A small turbine in a pool cleaner turns at about 510 rpm, and a valve has to turn at about 1 rpm. Four equal gear stages join them, on two parallel pins. Three compound gears, all alike, make up the middle of the train.

- Pins: 4 mm steel, 32 mm apart.
- The gears stand alternately on the two pins, each 6 mm higher than the one before. Gears on the same pin stand on each other, 12 mm apart.
- Measured from a gear's underside, the slower wheel that it drives lies from 0.5 to 5 mm. The pinion that drives it begins at 6 mm and ends at 12.5 mm.
- The slowest gear must bear 23 N at the teeth, when the valve jams and its clutch slips.
- They run submerged in chlorinated water, without grease.
- 450,000 a year.

Four equal stages from 510 to about 1 rpm need a ratio near 4.8 each. On 32 mm centres, module 1 gives 64 teeth in all: 11 and 53, or 539:1 over four stages.

- **Pinion:** 11 teeth would be undercut, so the profile is shifted by +0.35. The wheel takes -0.35, which keeps the centres at 32 mm.
- **Heights:** the pinion is 6.5 mm high and the wheel 4.5 mm, so each wheel lies within the height of its mating pinion. The hub ends at 12 mm and carries the next gear.
- **Strength:** 23 N on a tooth 4.5 mm wide gives about 23 / (4.5 x 1 x 0.3) = 17 MPa at the root.
- **Wheel web:** 2.2 mm, dished between hub and rim.
- **Bore:** 4.2 mm at its narrowest, opening slightly both ways for the core pins.
- **Material and process:** acetal runs wet on steel without grease. One injection mould serves all three, gated in the pinion's face outside the ring on which the gear stands.

The part in FreeCAD (millimetres):

```python
"""Timer gear."""

import math
import FreeCAD as App
import Part
from FreeCAD import Vector

LEAST_DRAFT = 0.55
MODULE, PINION_TEETH, WHEEL_TEETH, SHIFT, BACKLASH = 1, 11, 53, 0.35, 0.25
GEAR_STEP = 6
PINION_H = 6.5
WHEEL_H = 4.5
GEAR_PIN = 4


def tan(degrees):
    return math.tan(math.radians(degrees))


def waisted(radius, start, waist, end):
    """A through hole left by two core pins that meet at its waist."""
    flare = tan(LEAST_DRAFT)
    lower = Part.makeCone(radius + (waist - start) * flare, radius, waist - start, Vector(0, 0, start))
    upper = Part.makeCone(radius, radius + (end - waist) * flare, end - waist, Vector(0, 0, waist))
    return lower.fuse(upper)


def gear_outline(teeth, shift, z):
    """Involute teeth. A pinion has a tooth on +Y, a wheel a gap."""
    pitch_r, pressure = MODULE * teeth / 2, math.radians(20)
    base, tip, root = pitch_r * math.cos(pressure), pitch_r + MODULE * (0.95 + shift), pitch_r - MODULE * (1.25 - shift)
    start = max(base, root)

    def half_angle(r):
        roll = math.acos(min(base / r, 1))
        return (math.pi / 2 + 2 * shift * math.tan(pressure) - BACKLASH / MODULE / 2) / teeth + math.tan(pressure) - pressure - math.tan(roll) + roll

    def point(r, angle):
        return Vector(r * math.cos(angle), r * math.sin(angle), z)

    edges, pitch = [], 2 * math.pi / teeth
    radii = (start, (start + tip) / 2, tip)
    for k in range(teeth):
        middle = math.pi / 2 + (k + 0.5 * (shift < 0)) * pitch
        up, down = ([point(r, middle + way * half_angle(r)) for r in radii] for way in (-1, 1))
        gap = [down[0], point(root, middle + half_angle(start)), point(root, middle + pitch - half_angle(start)), point(start, middle + pitch - half_angle(start))]
        edges += [Part.Arc(*up).toShape(), Part.LineSegment(up[2], down[2]).toShape(), Part.Arc(*down[::-1]).toShape()]
        edges += [Part.LineSegment(a, b).toShape() for a, b in zip(gap, gap[1:]) if (a - b).Length > 1e-6]
    return Part.Face(Part.Wire(edges))


GEAR_BORE = GEAR_PIN / 2 + 0.1
GEAR_H = 2 * GEAR_STEP


def make_timer_gear():
    pinion = gear_outline(PINION_TEETH, SHIFT, 0).extrude(Vector(0, 0, PINION_H + 0.5))
    wheel = gear_outline(WHEEL_TEETH, -SHIFT, PINION_H).extrude(Vector(0, 0, WHEEL_H))
    hub = Part.makeCylinder(3.9, GEAR_H - PINION_H, Vector(0, 0, PINION_H))
    gear = pinion.fuse(wheel).fuse(hub).removeSplitter()

    floor = Vector(0, 0, PINION_H + 2.2)
    depth = GEAR_H - floor.z
    recess = Part.makeCone(22.6, 22.8, depth, floor).cut(Part.makeCone(4.3, 4.1, depth, floor))
    return gear.cut(recess).cut(waisted(GEAR_BORE, -1, PINION_H, GEAR_H + 1))


result = make_timer_gear()
Part.show(result)
```
